- Forms the floor and back wall of a shaking incubator's chamber, and keeps spills from the drive below. A broken flask can release 2 L.
- Datum: bench z = 0, chamber front y = 0, middle x = 0; mm.
- Side walls at x ±336.3; between y 0 and 1.2 they narrow the mouth to x ±311.5.
- Rests on side ledges at z 121, with M4 threads at x ±321, y 53 and 433.
- Ceiling underside at z 517; M4 screws come down through it at x ±150, y 473. The rear panel is at y 484.8, and 12 of insulation goes in front of it.
- Four posts rise through the floor inside sealed tubes, 40 outside, at x ±140, y 136 and 346.
- The moving platform reaches back to y 446 and down to z 131; nothing of it comes that low ahead of y 60.
- The door's gasket needs a flat front face, 10 high, centred on z 121 at y 0. The case below begins at z 108.
- Up to 60 °C, wiped with 70% ethanol; 800 a year.

A spill must stay on the floor, so floor and back wall are one folded sheet with no seam in the corner where liquid collects. It is 1 mm stainless steel 304, laser-cut and bent and left bare, since ethanol and culture would work on any coating's scratches.

At the front the sheet climbs at 45° to a dam 10 mm high with a 20 mm top. Behind it the floor holds about 672 × 439 × 10 mm, less the four tubes: 2.9 L, against the 2 L asked. The sheet then drops to z 108.5, which gives the gasket its flat face.

Floor and wall run to 0.5 mm from each side wall, and a bead of silicone closes the gap. The four screws into the ledges pass through 4.5 mm holes that a spill would cover, so they are bedded in silicone too. The front part is narrowed to pass through the mouth. The back wall stands at y 464, clear of the platform, with room for insulation behind. A flange at its top takes two M4 clinch nuts for the ceiling's screws. The tubes get 40.2 mm holes and are welded in all round.

The model, in build123d:

```python
"""Liner. Floor and back wall of the chamber, in one stainless sheet."""

from build123d import *

HALF = 337.5
DEPTH = 486
T = 1.2
THIN = 1
IN, BACK_IN = HALF - T, DEPTH - T
SILL = 108
FLOOR, CEILING, LINER_Y, MOUTH = 122, 517, 464, 311.5  # the chamber
DAM_H, DAM_W = 10, 20  # across the mouth: behind it the floor holds 2.9 L
SPIGOT_D = 40
CLINCH_M4 = 5.4
ORBIT_Y = 241
POST_XY = (140, 105)
DECK_TOP = CEILING + T
LOOM_Y = 473
FLOOR_SCREWS = [Pos(x, y, FLOOR) for x in (-321, 321) for y in (DEPTH / 2 - 190, DEPTH / 2 + 190)]
LINER_SCREWS = [Pos(x, LOOM_Y, DECK_TOP) for x in (-150, 150)]
POSTS = list(GridLocations(2 * POST_XY[0], 2 * POST_XY[1], 2, 2))


def within(frame, places):
    return [frame * place for place in places]


def folded(plane, span, t, *corners, radius=None):
    """Sheet t thick, lying to the left of a line through the corners, bent at each of them."""
    radii = ((radius or t) + t, radius or t)
    line, across = [Vector(corner) for corner in corners], Vector(*map(abs, plane.z_dir))
    lefts = [Vector(0, 0, 1).cross(b - a).normalized() for a, b in zip(line, line[1:])]
    inner = [p + (a + b) * t / (1 + a.dot(b)) for p, a, b in zip(line, lefts[:1] + lefts, lefts + lefts[-1:])]
    with BuildSketch(Plane(across * span[0], plane.x_dir, plane.z_dir)) as section:
        Polygon(*line, *inner[::-1], align=None)
        for p, q, a, b in zip(line[1:], inner[1:], lefts, lefts[1:]):
            for corner, r in zip((p, q), radii if a.cross(b).Z > 0 else radii[::-1]):
                fillet(section.vertices().sort_by_distance(corner)[0], r)
    extrude(section.sketch, span[1] - span[0], dir=across)


def pierce(places, d, depth=5):
    with Locations(*places):
        Hole(d / 2, depth)


dam = FLOOR + DAM_H
pan = ((LINER_Y, FLOOR), (DAM_W + DAM_H, FLOOR), (DAM_W, dam))
with BuildPart() as liner:
    folded(Plane.YZ, (-MOUTH + 0.5, MOUTH - 0.5), THIN, (BACK_IN - 4, CEILING), (LINER_Y, CEILING), *pan, (0, dam), (0, SILL + 0.5))
    folded(Plane.YZ, (-IN + 0.5, IN - 0.5), THIN, (LINER_Y, CEILING - 3), *pan, (2.5, dam))
    pierce(within(Pos(0, ORBIT_Y, FLOOR), POSTS), SPIGOT_D + 0.2)
    pierce(FLOOR_SCREWS, 4.5)
    pierce(LINER_SCREWS, CLINCH_M4)

result = liner.part
```
